- Parts the hose passage of a robot's hollow wrist from the oil round its gears. It turns with the tool flange.
- Datum: wrist centre, forward positive, along the tool axis.
- Front end: fixed in the flange's 53 mm bore, which runs from 51 to 63 mm. Ahead of that the flange narrows to 50 mm.
- On the way it passes through a gear with a 53.5 mm bore, at 35 to 51 mm. It is fitted from behind, after gear and flange are joined.
- Rear end: a fixed lip seal for a 55 mm shaft, lying from -56 to -48 mm.
- The hose must find no step that narrows the 50 mm passage.
- It turns at up to 92 rpm, both ways; only seal friction loads it. Hoses rub inside, and dust reaches the rear.
- One per arm, 600 arms a year.

Between a 50 mm passage and a 53.5 mm gear bore there is room for little more than a skin. The body is 53.05 mm outside and 50 mm inside, so the wall is about 1.5 mm. It clears the gear by 0.2 mm all round and holds in the flange by 0.05 mm of interference, over about 10 mm between the chamfers.

At the rear the outside steps up to 55 mm for the lip seal. That track is 14 mm long, from -58 to -44, so it covers the seal with 2 mm behind it and 4 mm ahead. The step is only at the rear because the piece goes in from there, thin end first.

The rear end is no lead-in for the seal. Its chamfer goes down only to 54 mm, and a lip for a 55 mm shaft needs a slim taper from about 51 mm, which would leave hardly any wall at the mouth: 0.5 mm, and none where the bore's own chamfer opens to 51 mm. The seal is therefore greased and slid on over a thin fitting sleeve that tapers to 51 mm and covers the edge, as its lip may otherwise fold or be cut. A plug in the bore centres the sleeve. It reaches forward to -56.5, just short of the seated seal, so it draws off without dragging the lip. Whoever renews the seal needs the sleeve too.

A seal lip with dust on it soon wears a groove in soft steel, and hoses rub the bore. 42CrMo4 is therefore turned from tube, hardened, and ground outside on a mandrel, which keeps so thin a wall round. The surface then runs under the lip at only 0.26 m/s.

The part in build123d (millimetres):

```python
"""Head liner."""

import math
from build123d import *

Z = Vector(0, 0, 1)
LEAD = 0.5
PRESS = 0.05


def stepped(outside, inside=None, edge=LEAD):
    """A turned profile as (radius, z) from runs (diameter, from, to). Outer corners are chamfered where both sides are longer than two chamfers."""
    inside = inside or [(0, outside[0][1], outside[-1][2])]
    points = [(d / 2, z) for d, *span in outside for z in span] + [(d / 2, z) for d, *span in inside for z in span][::-1]
    profile = []
    for a, b, c in zip(points[-1:] + points, points, points[1:] + points[:1]):
        convex = (b[0] - a[0]) * (c[1] - b[1]) - (b[1] - a[1]) * (c[0] - b[0]) > 0
        if convex and b[0] and min(math.dist(a, b), math.dist(b, c)) > 2 * edge:
            profile += [tuple(u + (v - u) * edge / math.dist(b, end) for u, v in zip(b, end)) for end in (a, c)]
        else:
            profile.append(b)
    return profile


LINER_SEAL = (55, 68, 8)
PASSAGE = 50
HEAD_BACK = 56
LINER_D, LINER_END = 53, 63  # the liner turns with the flange and walls the oil off from the passage
LINER_TRACK = (-HEAD_BACK - 2, 12 - HEAD_BACK)  # its rear chamfer is no lead-in: the seal goes on over a tapered fitting sleeve
LINER = stepped([(LINER_SEAL[0], *LINER_TRACK), (LINER_D + PRESS, LINER_TRACK[1], LINER_END)], [(PASSAGE, LINER_TRACK[0], LINER_END)])


def set_in(points, inset):
    """An outline, counter-clockwise, with every side moved inward."""
    area = sum(a[0] * b[1] - a[1] * b[0] for a, b in zip(points, points[1:] + points[:1]))
    ring = [Vector(*p) for p in (points if area > 0 else points[::-1])]
    inward = [Z.cross(b - a).normalized() for a, b in zip(ring, ring[1:] + ring[:1])]
    return [tuple(p + (m + n) * (inset / (1 + m.dot(n))))[:2] for p, m, n in zip(ring, inward[-1:] + inward, inward)] if inset else [tuple(p)[:2] for p in ring]


def sketch(face, points, radius=0, inset=0):
    with BuildSketch(face) as outline:
        Polygon(*set_in(points, inset), align=None)
        if radius:
            fillet(outline.vertices(), radius)
    return outline.sketch


def revolved(profile, axis=Plane.XY):
    with BuildPart() as body:
        revolve(sketch(Plane.XZ, profile), axis=Axis.Z)
    return body.part.moved(axis.location)


def within(frame, face):
    """A face of the product, in the coordinates of the piece that stands at frame."""
    place = frame.location if isinstance(frame, Plane) else Location(frame)
    return Plane(place.inverse() * face.location)


def cut_round(frame, face, spots, profile):
    cutter = revolved([p for p, q in zip(profile, profile[1:] + profile[:1]) if p != q])
    with Locations(*[within(frame, face).location * Pos(*spot) for spot in spots]):
        add(cutter, mode=Mode.SUBTRACT)


def bore(frame, *bores):
    for hole in bores:
        profile, top = [(0, hole.above)], hole.above
        for diameter, depth, *lead in hole.steps:
            r = diameter / 2
            profile += [(r + lead[0], top), (r, top - lead[0]), (r, -depth)] if lead else [(r, top), (r, -depth)]
            top = -depth
        cut_round(frame, hole.face, hole.spots, profile + [(0, top)])


def turned(profile, frame=None, *holes):
    with BuildPart() as piece:
        revolve(sketch(Plane.XZ, profile), axis=Axis.Z)
        bore(frame, *holes)
    return piece.part


result = turned(LINER)
```
